Leads to a drone's ball camera lie on top of the fork that holds the ball. This part covers them, and shields the ball's upper back, with its screw pockets, from rain and twigs.

Origin at the ball's centre; x right, y rear, z up.
- Ball: 76 mm radius; it tilts under this part, from 30° up to 90° down.
- Fork: top face at z = 8, running round the ball from behind to both sides. M2.5 threads, 6 mm deep, at x = ±30, y = 81.5.
- Leads: a bundle about 3.5 mm thick on the fork's right arm, some 81 mm from the centre.
- The fork's hub, 30 x 29 mm about the y axis, and the leads coming out of its upper right corner stay free.
- The upper screw pockets, 4.8 mm wide and open to the rear, lie at x = ±34, z = 52 while the ball is level.
- Above z = 12, a fixed arm leaves 88 mm of radius.
- It carries nothing but itself. As light as possible, since motors swing it. 120 a year.

Between the ball at 76 mm and the arm at 88 mm there is room for a spherical shell. I place it from 78.5 to 85 mm, which leaves 2.5 mm inside and 3 mm outside.

Solid, that would be needless mass on the roll motor. Only a 1.2 mm outer skin remains, with a rim turned inward along the edges to stiffen it. PA12 sintered from powder gives this hollow form without a tool; it is painted afterwards.

The foot stands on the fork and is a channel, 5.5 mm high and about 4 mm wide, open downward over the leads. It runs the same on both sides, though only the right has leads.

The shell starts at y = 30 and reaches far enough to the sides to cover both upper screw pockets while the ball is level. Their mouths then lie at y = 44; once the camera looks more than about 14° down, they come out in front of the shell, and at 90° they stand at y = -52 and open straight up into the rain. The hood alone doesn't keep them dry, so I ask the ball's designer for a silicone plug in each of the two: a plain cylinder for a 4.8 mm hole, 8 mm long. The mouths lie aslant on the ball, from y = 40 to 47 while it is level, so each plug is pushed in until its outer end is at y = 40. It then stands out nowhere toward the shell, and at 90° down water runs off over the mouth's lower edge. Round the y axis the shell leaves a hole of 26 mm radius for the fork's hub and the leads that come out there. Two ears, 2 mm thick, take M2.5 screws from above, so the hood comes off without touching the leads.

The part in FreeCAD (millimetres):

```python
"""Hood. Stands on the yoke, and its foot is a channel over the leads that lie there. It carries nothing."""

import math
import FreeCAD as App
import Part
from FreeCAD import Vector

CLEAR = {2: 2.4, 2.5: 2.9, 3: 3.4, 4: 4.5}  # clearance holes
SKIN = 1.2
HOOD_IN, HOOD_OUT, HOOD_FRONT, HOOD_SIDE = 78.5, 85, 30, ((54, 8), (63.5, 48))  # its side edge: x, z
HOOD_NOTCH = 26
HOOD_CHANNEL = 5.5
HOOD_EAR = (6, 2)
HOOD_SCREWS = ((-30, 81.5), (30, 81.5))
YOKE_H = 16
Y, Z = Vector(0, 1, 0), Vector(0, 0, 1)


def outline(points, y=0):
    """A face through corners (x, z), upright at y."""
    corners = [Vector(x, y, z) for x, z in points]
    return Part.Face(Part.makePolygon(corners + corners[:1]))


def both_sides(points):
    """An outline's right half, followed by its mirror image."""
    return [*points, *((-x, z) for x, z in reversed(points))]


def turned(points):
    """A body of revolution through (radius, place along the axis)."""
    return outline(points).revolve(Vector(0, 0, 0), Z, 360)


def hood_body(inner, outer, inset, low):
    """A piece of a spherical shell, over the back of the ball."""
    (x0, z0), (x1, z1) = HOOD_SIDE
    side = [(x0 + (x1 - x0) * (low - z0) / (z1 - z0) - inset, low), (x1 - inset, z1), (x1 - inset, outer)]
    body = outline(both_sides(side), HOOD_FRONT + inset).extrude(Y * outer)
    body = body.common(Part.makeSphere(outer))
    body = body.cut(Part.makeSphere(inner))
    return body.cut(Part.makeCylinder(HOOD_NOTCH + inset, outer, Vector(0, 0, 0), Y))


def hood_ear(x, y, z):
    """A screw ear, round on the outside and square towards the shell."""
    r, back = ear / 2, -ear * 0.6
    start, end = Vector(0, -r, 0), Vector(0, r, 0)
    arc = Part.Arc(start, Vector(r, 0, 0), end).toShape()
    sides = Part.makePolygon([end, Vector(back, r, 0), Vector(back, -r, 0), start])
    body = Part.Face(Part.Wire([arc] + sides.Edges)).extrude(Z * thick)
    body.Placement = App.Placement(Vector(x, y, z), App.Rotation(Z, math.degrees(math.atan2(y, x))))
    return body


foot, (ear, thick) = YOKE_H / 2, HOOD_EAR
hood = hood_body(HOOD_IN, HOOD_OUT, 0, foot)
hood = hood.multiFuse([hood_ear(x, y, foot) for x, y in HOOD_SCREWS]).removeSplitter()
hood = hood.cut(hood_body(HOOD_IN - 1, HOOD_OUT - SKIN, SKIN, foot + HOOD_CHANNEL + SKIN))
hood = hood.cut(turned([(HOOD_IN + 0.8, 0), (HOOD_OUT - 1.8, 0), (HOOD_OUT - 2.2, foot + HOOD_CHANNEL), (HOOD_IN, foot + HOOD_CHANNEL)]))
for x, y in HOOD_SCREWS:
    hood = hood.cut(Part.makeCylinder(CLEAR[2.5] / 2, thick, Vector(x, y, foot)))

result = hood.removeSplitter()
Part.show(result)
```
